I need a small pinion that also serves as the hub of a servo's first compound gear. It spins on a fixed 2 mm hardened pin, tolerance m6, at up to 3,060 rpm in grease.

Heights are from the boss it runs on. A brass wheel, 1.4 mm thick with a 3.5 mm bore, is to be fixed at its lower end and must not touch the boss. It brings in 0.018 N m at stall. Higher up, the pinion drives a 49-tooth wheel at 49 to 11: module 0.3, 20 degrees, shift +0.3, 9.2 mm away, rim from 2.0 to 3.5. A third gear on the same pin rests on the pinion's top face at 3.8. We build 100,000 servos a year, one of these in each.

Eleven teeth at module 0.3 leave little metal: the root is 2.79 mm over a 2 mm pin. The tooth force is 0.018 N m / 1.65 mm = 11 N, and these teeth meet 4.5 times for each turn of the wheel they drive. I choose 42CrMo4, turned, reamed, hobbed and hardened through.

A shift of +0.4 avoids undercut and, with the wheel's +0.3, fills the 9.2 mm centres.

For the brass wheel I turn the tooth tips down to 3.53 mm over the lowest 1.5 mm. The teeth run on through this spigot and bite into the 3.5 mm bore as a serration. The spigot is 0.1 mm longer than the wheel is thick, so only steel touches the boss.

The press closes a wall of just 0.375 mm, so the bore is made 2.04 mm to stay free on the pin. Above the shoulder, 2.3 mm of full teeth cover the driven rim.

CAD program (CadQuery, mm):

```python
"""First pinion."""

import math
import cadquery as cq


class Gear:
    def __init__(self, module, teeth, shift, backlash=0):
        self.module = module
        self.teeth = teeth
        self.shift = shift
        self.backlash = backlash


LEAD_IN = 0.3
PRESSURE_ANGLE = 20
FAST_SHIFT = 0.4
SLOW_SHIFT = 0.35
PINION_1 = Gear(0.3, 11, FAST_SHIFT)
PINION_2 = Gear(0.4, 11, SLOW_SHIFT)
PINION_3 = Gear(0.4, 13, SLOW_SHIFT)
GEAR_BORE = 2.03
PINION_1_BORE = 2.04  # the wheel's grip closes this thin pinion most
THRUST, EDGE = 0.1, 0.1  # a pinion stands THRUST proud of its wheel, and runs on that face
PRESS_1, PRESS_2, PRESS_3 = 0.03, 0.03, 0.04  # of each pinion in its wheel: what its wall bears
WHEEL_1_T = 1.4
WHEEL_1_BORE = 3.5
PINION_1_L = 2.3
WHEEL_2_BORE = 4.5
PINION_2_L = 2.4
HUB_2_ROOF = 1.7
WHEEL_3_T, WHEEL_3_BORE, PINION_3_L = 2, 5.5, 4.1


def polar(radius, radians):
    return radius * math.cos(radians), radius * math.sin(radians)


def tip_d(gear):
    return gear.module * (gear.teeth + 2 + 2 * gear.shift)


def root_d(gear):
    return gear.module * (gear.teeth - 2.5 + 2 * gear.shift)


def tooth_gap(gear, reach):
    """The gap between two involute teeth, centred on +x, cut to reach both ways from z = 0."""
    pressure = math.radians(PRESSURE_ANGLE)
    base = gear.module * gear.teeth * math.cos(pressure) / 2
    root, outer = root_d(gear) / 2, tip_d(gear) / 2 + 0.05 * gear.module
    tooth = (math.pi / 2 + 2 * gear.shift * math.tan(pressure) - gear.backlash / gear.module) / gear.teeth

    def flank(radius, side):
        slope = math.acos(min(base / radius, 1))
        half_tooth = tooth + math.tan(pressure) - pressure - math.tan(slope) + slope
        return polar(radius, side * (math.pi / gear.teeth - half_tooth))

    start = max(base, root)
    middle = start + 0.4 * (outer - start)
    gap = cq.Workplane("XY").moveTo(*flank(root, 1))
    if root < base:
        gap = gap.lineTo(*flank(base, 1))
    gap = (
        gap.threePointArc(flank(middle, 1), flank(outer, 1))
        .lineTo(outer + gear.module, 0)
        .lineTo(*flank(outer, -1))
        .threePointArc(flank(middle, -1), flank(start, -1))
    )
    if root < base:
        gap = gap.lineTo(*flank(root, -1))
    return gap.close().extrude(reach, both=True)


def pinion_outline(gear, length, spigot_d, spigot_l):
    """A pinion's blank as (radius, z), from its free end down. z = 0 is the shoulder for the wheel."""
    tip, spigot = tip_d(gear) / 2, spigot_d / 2
    return [(tip - EDGE, length), (tip, length - EDGE), (tip, 0), (spigot, 0), (spigot, LEAD_IN - spigot_l), (spigot - EDGE, -spigot_l)]


PINIONS = {1: (PINION_1, PINION_1_L, WHEEL_1_BORE + PRESS_1, WHEEL_1_T + THRUST, PINION_1_BORE),
           2: (PINION_2, PINION_2_L, WHEEL_2_BORE + PRESS_2, HUB_2_ROOF + THRUST, GEAR_BORE),
           3: (PINION_3, PINION_3_L, WHEEL_3_BORE + PRESS_3, WHEEL_3_T + THRUST, GEAR_BORE)}


def pinion(gear, length, spigot_d, spigot_l, bore_d):  # the teeth run on through the spigot, as a serration in the wheel
    bore = bore_d / 2
    part = (
        cq.Workplane("XZ")
        .polyline([(bore, length - EDGE), (bore + EDGE, length), *pinion_outline(gear, length, spigot_d, spigot_l),
                   (bore + EDGE, -spigot_l), (bore, EDGE - spigot_l)])
        .close()
        .revolve(360, (0, 0, 0), (0, 1, 0))
    )
    gap = tooth_gap(gear, length + spigot_l)
    for i in range(gear.teeth):
        part = part.cut(gap.rotate((0, 0, 0), (0, 0, 1), (i + 0.5) * 360 / gear.teeth))
    return part


result = pinion(*PINIONS[1])
```
